Dust from a factory floor must be kept off the brake and encoder at the back of a wheel motor, 600 times a year. Measured from the motor's flat rear face, 138 mm across, the brake and its encoder plate are up to 105 mm in diameter and 54.6 mm long, and the encoder ends at 72.6 mm; a matching drive stands beyond a plane at 82 mm. Six M5 screws with 8.5 mm heads, on a 127 mm circle, clamp the cover to that face, and two leads, of 4.5 and 4 mm, leave sideways 90° apart, each 15° outside one of two neighbouring screws, behind the brake and about 63 mm from the face, through grommets for 10 mm holes, with bores of 7 mm.

This is a round, closed cup that carries nothing, but it has little room at its end. Spinning makes it from one disc of sheet over a simple former, with no seam to seal, and 600 a year would not repay a deep-drawing tool.

Aluminium 3003 of 1.52 mm flows well for the depth if the disc is annealed, temper O; half-hard H14 may split. Spinning hardens the soft sheet again. The bore of 110 mm clears the encoder plate by 2.5 mm all round. Inside it is 76 mm deep, 3.4 mm past the encoder, and its outside ends at 77.5 mm, 4.5 mm short of the middle plane.

The rim turns out into a 138 mm flange, which the motor's own tie screws clamp, so the cap needs no screws of its own. A bend radius of 2 mm ends 0.7 mm inside the screw heads, and these sit flat.

The 10 mm holes for the leads are drilled in a jig after spinning. The grommets' open 7 mm bores would leave gaps of 1.25 and 1.5 mm all round the leads and let the dust in. Their designer is therefore asked for membrane grommets for the same 10 mm holes in 1.5 mm sheet, which close round leads of 4 and 4.5 mm. Only with these does the cap keep the dust out.

CAD program (CadQuery, mm):

```python
"""Brake cap."""

import math
import cadquery as cq

MEDIUM = 4.76
CLEAR = {3: 3.4, 4: 4.5, 5: 5.5, 6: 6.6, 8: 9, 10: 11, 16: 17}  # ISO 273 clearance holes
REDUCER_X = 173
DRIVE_D = 138
TIE_PCD = 127
MOTOR_L = 75
SHIELD_T = 16
SHIELD_X = REDUCER_X - MOTOR_L
BRAKE_X = SHIELD_X - SHIELD_T
BRAKE_L = 49.8
ENCODER_X = BRAKE_X - BRAKE_L - MEDIUM
CAP_BORE, CAP_T, CAP_L, CAP_R, CAP_WAY = 110, 1.52, 76, 3, 10
CAP_WAY_X = ENCODER_X - 8.5
CAP_WAYS = (45, 135)  # encoder, brake

inner = CAP_BORE / 2
outer = inner + CAP_T
bend = CAP_R - 1  # inside the bends
bend_out = bend + CAP_T

# Section of folded sheet, turned about the axis
cap = (
    cq.Workplane("XZ")
    .moveTo(0, CAP_L)
    .lineTo(inner - bend, CAP_L)
    .tangentArcPoint((inner, CAP_L - bend), relative=False)
    .lineTo(inner, bend_out)
    .tangentArcPoint((inner + bend_out, 0), relative=False)
    .lineTo(DRIVE_D / 2, 0)
    .lineTo(DRIVE_D / 2, CAP_T)
    .lineTo(outer + bend, CAP_T)
    .tangentArcPoint((outer, CAP_T + bend), relative=False)
    .lineTo(outer, CAP_L - bend)
    .tangentArcPoint((outer - bend_out, CAP_L + CAP_T), relative=False)
    .lineTo(0, CAP_L + CAP_T)
    .close()
    .revolve(360, (0, 0, 0), (0, 1, 0))
)

tie_holes = (
    cq.Workplane("XY")
    .polarArray(TIE_PCD / 2, 0, 360, 6)
    .circle(CLEAR[5] / 2)
    .extrude(CAP_T)
)
cap = cap.cut(tie_holes)

for a in map(math.radians, CAP_WAYS):
    spoke = cq.Plane(
        origin=(0, 0, BRAKE_X - CAP_WAY_X),
        xDir=(-math.sin(a), math.cos(a), 0),
        normal=(math.cos(a), math.sin(a), 0),
    )
    way = cq.Workplane(spoke).workplane(offset=CAP_BORE / 2 - 2).circle(CAP_WAY / 2).extrude(5)
    cap = cap.cut(way)

result = cap
```
